The power knob of a flying toy: a child's finger moves it, and it moves a small slide switch inside. Heights are from the top of the circuit board.

- Switch: body top at 3.5 mm, lever tip at 6.5 mm. The lever is 2 mm long in the direction of travel and 1.5 mm across, and travels 2 mm between its own stops.
- Cover above: 0.8 mm thick, underside at 11.6 mm. Its slot is 3.6 mm wide and 6.6 mm long, centred on the travel.
- The cover's ridge rises to about 15.9 mm and takes a landing upside down; the knob must stay below it.
- The slot must stay closed at both ends of the travel, and the knob must not come out through it.
- Finger force along the travel: up to 10 N.
- It is dropped on the lever before the cover goes on.
- 100,000 a year.

The lever ends 5 mm below the cover, so the slider has to bridge that gap, close the slot and hold itself in. A flange does the last two. At 10 mm long it still covers the 6.6 mm slot after 1 mm of travel either way, and at 4.6 mm wide it can't pass through. It runs 0.3 mm under the cover.

Below the flange a socket fits over the lever with 0.2 mm of play and ends 0.4 mm above the switch's body, so it rests on nothing but the lever. The play lets it drop on by hand.

Above, a 3 mm knob with a rounded top ends at 14.7 mm, about 1 mm under the ridge. With 10 N at its tip the moment at the flange is 10 x 3.4 = 34 N mm, or about 13 MPa in a 3 mm round. ABS takes that easily and is stiff enough to keep the small socket in shape. It is injection moulded, and a core up the middle avoids a thick lump under the knob.

The part in FreeCAD (millimetres):

```python
"""Switch slider. The top of the circuit board lies at z = 25, and the travel runs along y."""

import math
import FreeCAD as App
import Part
from FreeCAD import Vector

WALL = 0.8
GAP = 0.2  # between mouldings that nest
RECESS_Z = 37.4
BOARD_Z, BOARD_T = 24.2, 0.8
BOARD_TOP = BOARD_Z + BOARD_T
SLIDE_SWITCH_H = 3.5  # body height, along the lever
SLIDE_SWITCH_LEVER = 3  # how far the lever stands out
SLIDE_SWITCH_LEVER_X = 2  # lever size along the travel
SLIDE_SWITCH_LEVER_Y = 1.5  # lever size across
KNOB_D = 3
KNOB_TOP = 39.7


def slope(degrees):
    return math.tan(math.radians(degrees))


def outline(x, y, z, r=0):
    """An anticlockwise rectangle from -x, -y to x, y, with round corners if r is given."""
    if not r:
        return Part.makePolygon([Vector(-x, -y, z), Vector(x, -y, z), Vector(x, y, z), Vector(-x, y, z), Vector(-x, -y, z)])
    centres = [(x - r, y - r), (r - x, y - r), (r - x, r - y), (x - r, r - y)]
    arcs = [
        Part.ArcOfCircle(Part.Circle(Vector(cx, cy, z), Vector(0, 0, 1), r), k * math.pi / 2, (k + 1) * math.pi / 2)
        for k, (cx, cy) in enumerate(centres)
    ]
    edges = []
    for k, arc in enumerate(arcs):
        edges.append(Part.LineSegment(arcs[k - 1].EndPoint, arc.StartPoint).toShape())
        edges.append(arc.toShape())
    return Part.Wire(edges)


def prism(x, y, z0, z1, draft, r=0):
    """The outline at z0, drawn to z1; it narrows that way by the draft, and widens if the draft is negative."""
    grow = -abs(z1 - z0) * slope(draft)
    return Part.makeLoft([outline(x, y, z0, r), outline(x + grow, y + grow, z1, r + grow if r else 0)], True, True)


def post(d, z0, z1, draft=1):
    """A round post or pin, d across at z0, that narrows toward z1 by the draft."""
    return Part.makeCone(d / 2, d / 2 - (z1 - z0) * slope(draft), z1 - z0, Vector(0, 0, z0))


SKIRT_Z, SKIRT_T, SKIRT_W, SKIRT_L = RECESS_Z - WALL - 0.3, 1.1, 4.6, 10  # the flange that closes the cover's slot and keeps the slider in
LEVER_TOP = BOARD_TOP + SLIDE_SWITCH_H + SLIDE_SWITCH_LEVER

knob = post(KNOB_D, SKIRT_Z - 0.3, KNOB_TOP, 2)
knob = knob.makeFillet(0.9, [e for e in knob.Edges if e.CenterOfMass.z > KNOB_TOP - 0.01])
skirt = prism(SKIRT_W / 2, SKIRT_L / 2, SKIRT_Z, SKIRT_Z - SKIRT_T, -1, 1)

foot, w, l = LEVER_TOP - SLIDE_SWITCH_LEVER + 0.4, (SLIDE_SWITCH_LEVER_Y + GAP) / 2, (SLIDE_SWITCH_LEVER_X + GAP) / 2  # loose on the switch's lever
stem = prism(w + 0.9, l + 0.9, foot, SKIRT_Z - SKIRT_T / 2, -0.6, 0.6)  # ends inside the skirt

piece = skirt.multiFuse([knob, stem]).removeSplitter()

# socket for the lever, its lead-in, and the core hole above it
piece = piece.cut(prism(w, l, foot - 0.5, LEVER_TOP, 0))
piece = piece.cut(prism(w + 0.3, l + 0.3, foot - 0.1, foot + 0.5, 30))
piece = piece.cut(post(1.3, LEVER_TOP - 0.5, SKIRT_Z - 0.5, 0.6))

result = piece
Part.show(result)
```
